- Holds the two flat wooden layers of a toy grabber's jaw together, without glue or tools. Two in each grabber: 40,000 a year.
- Datum: underside of the lower layer, at the middle of the slot. The key enters from below.
- Lower slot: 6.4 × 2.2 mm. Upper slot: 6.0 × 2.2 mm, on the same centre.
- Each layer is 2 mm thick, give or take 0.2 mm.
- Nothing may stand above the upper face, which is 3.6 mm up at its lowest.
- The grabber rests on pin heads 1 mm high, and should lie level on these and the keys.
- Loads: about 4 N square to the slot's length, and 0.5 N parting the layers, plus children's handling.
- A child's thumb seats it with less than 40 N.
- It comes in a flat set with the jaw pieces, of the same sheet thickness, and is broken out by hand.

Sheet thickness varies too much for a press fit, so the key grips only by its ends, whose length the laser sets. It is cut from the same 2 mm basswood plywood as the jaw, and the slot's width doesn't grip it.

From below, it has a head 8.5 mm long and 1 mm high, level with the pin heads, which carries the lower layer. The shank tapers from 6.5 to 6.3 mm and is 1.7 mm high, so it stays inside the thinnest lower layer and tightens at the head.

Above a 6.0 mm neck come barbs 6.3 mm across. They pass the lower slot with 0.05 mm at each end, then bite 0.15 mm into each end of the upper one. Their catch sits 2.3 mm up, clear of the thickest lower layer.

The nose narrows to 5.7 mm to find the slot and ends at 3.5 mm. The 0.1 mm left by its break-off tab still lies flush on the thinnest sheets. I estimate 30 N to seat it, to be tested.

The part in build123d (millimetres):

```python
"""Long key. Pressed up through both layers of the jaw. Drawn lying flat: y is the height above the lower layer's underside, and the slot's middle is at x = 0, z = 1."""

from build123d import *

SHEET = 2  # basswood plywood, for every wooden piece
SHEET_TOLERANCE = 0.2  # either way
TAB = 0.5  # width of a tab
STUB = 0.1  # what stays of it on the piece
LONG_SLOT = 6
KEY_SUNK = 0.5  # below the jaw's upper face
KEY_HEIGHT = 2 * SHEET - KEY_SUNK  # from the head
KEY_EAR = 1  # of the head, beyond each end of the shank
KEY_SHANK = SHEET - SHEET_TOLERANCE - 0.1  # stays within the thinnest lower layer
KEY_LEAD = 0.15  # the nose starts so far inside each end of the upper slot
BARB = 0.15  # beyond each end of the upper slot
BARB_HEIGHT = SHEET + SHEET_TOLERANCE + 0.1  # of its catch, which faces the head and clears the thickest lower layer
BARB_LAND = 0.7
SLOT_RELIEF = 2 * BARB + 0.1  # the lower layer's slots are so much longer
SHANK_GRIP = 0.05  # the shank tapers, and at the head stands so far beyond each end of the lower slot
HEAD_HEIGHT = 1  # of pins and keys alike, so that the tongs lie level
KEY_TABS = [Location((0, KEY_HEIGHT), 90)]


def key_sketch(slot):
    """A key as it lies in the card: head below y = 0, then shank, neck, barb and nose."""
    neck, crest, root = slot / 2, slot / 2 + BARB, (slot + SLOT_RELIEF) / 2 + SHANK_GRIP
    with BuildSketch() as key:
        Polygon(
            (0, 0), (root, 0), (crest, KEY_SHANK), (neck, KEY_SHANK), (neck, BARB_HEIGHT), (crest, BARB_HEIGHT),
            (crest, BARB_HEIGHT + BARB_LAND), (neck - KEY_LEAD, KEY_HEIGHT), (0, KEY_HEIGHT), align=None,
        )
        mirror(about=Plane.YZ)
        Rectangle(2 * (root + KEY_EAR), HEAD_HEIGHT, align=(Align.CENTER, Align.MAX))
        with Locations(*KEY_TABS):
            Rectangle(2 * STUB, TAB)
    return key.sketch


with BuildPart() as key:
    extrude(key_sketch(LONG_SLOT), amount=SHEET)

result = key.part
```
